On an underwater vehicle's frame, a clamp in two halves joins a cross member to a tubular rail. The upper half exists; the lower one is wanted.

Datum: the rail's axis, along X, with Z up.
- The rail is a plain laminate tube, 20 mm in diameter, that must not be crushed or drilled.
- The upper half is 50 mm long in X and 44 mm wide. Its flat underside lies at Z = +0.5.
- It has two 2.7 mm pilot holes for 3.5 mm tapping screws at X = 0, Y = -16 and +16, which end at Z = +10.6.
- A handler who pulls on the structure above can lift the upper half off the rail with 300 N.
- Fresh water, to 45 m. The joint has to come apart for service.

One piece a year covers it.

The two screws share the 300 N, 150 N each. Behind its point, each has about 6.7 mm of full thread in the upper half. The shear on a 3.5 mm cylinder is 150 / (π × 3.5 × 6.7) = 2.0 MPa, which nylon carries easily.

The cap has the upper half's plan, 50 × 44 mm, and reaches 26 mm below the rail's axis. That leaves 16 mm of solid under the tube. Its top lies 0.5 mm below the axis, so a 1 mm gap stays between the halves and the screws close on the rail, not on each other. The 20 mm groove supports the tube over the full 50 mm, which spreads the squeeze.

The heads sit in 7.6 mm recesses, 15 mm below the axis. A 25 mm screw then ends 10 mm above it, just short of the pilot's end.

PA12 powder printing needs no tool for one piece, and the material does not rust.

The model, in CadQuery:

```python
"""Mid clamp cap."""

import cadquery as cq

TAPPING_CLEAR = 4
TAPPING_HEAD = 7.6
TUBE_D = 20
CLAMP_SCREW, CLAMP_GAP = 16, 1

CLAMP_HALF = 22
CLAMP_SEAT = 15
MID_CLAMP_L = 50
CLAMP_SCREWS = [(0, -CLAMP_SCREW), (0, CLAMP_SCREW)]


def holes(spots, diameter, z0, z1):
    """A pattern of holes along Z."""
    return cq.Workplane("XY", origin=(0, 0, z0)).pushPoints(spots).circle(diameter / 2).extrude(z1 - z0)


def clamp_bottom(length, depth):
    """The lower half, with its two screws sunk."""
    return (
        cq.Workplane("XY", origin=(0, 0, -depth))
        .box(length, 2 * CLAMP_HALF, depth - CLAMP_GAP / 2, centered=(True, True, False))
        .faces("<Z")
        .edges("|X")
        .fillet(4)
        .cut(cq.Workplane("YZ").circle(TUBE_D / 2).extrude(length, both=True))
        .cut(holes(CLAMP_SCREWS, TAPPING_CLEAR, -depth, 0))
        .cut(holes(CLAMP_SCREWS, TAPPING_HEAD, -depth, -CLAMP_SEAT))
    )


result = clamp_bottom(MID_CLAMP_L, 26)
```
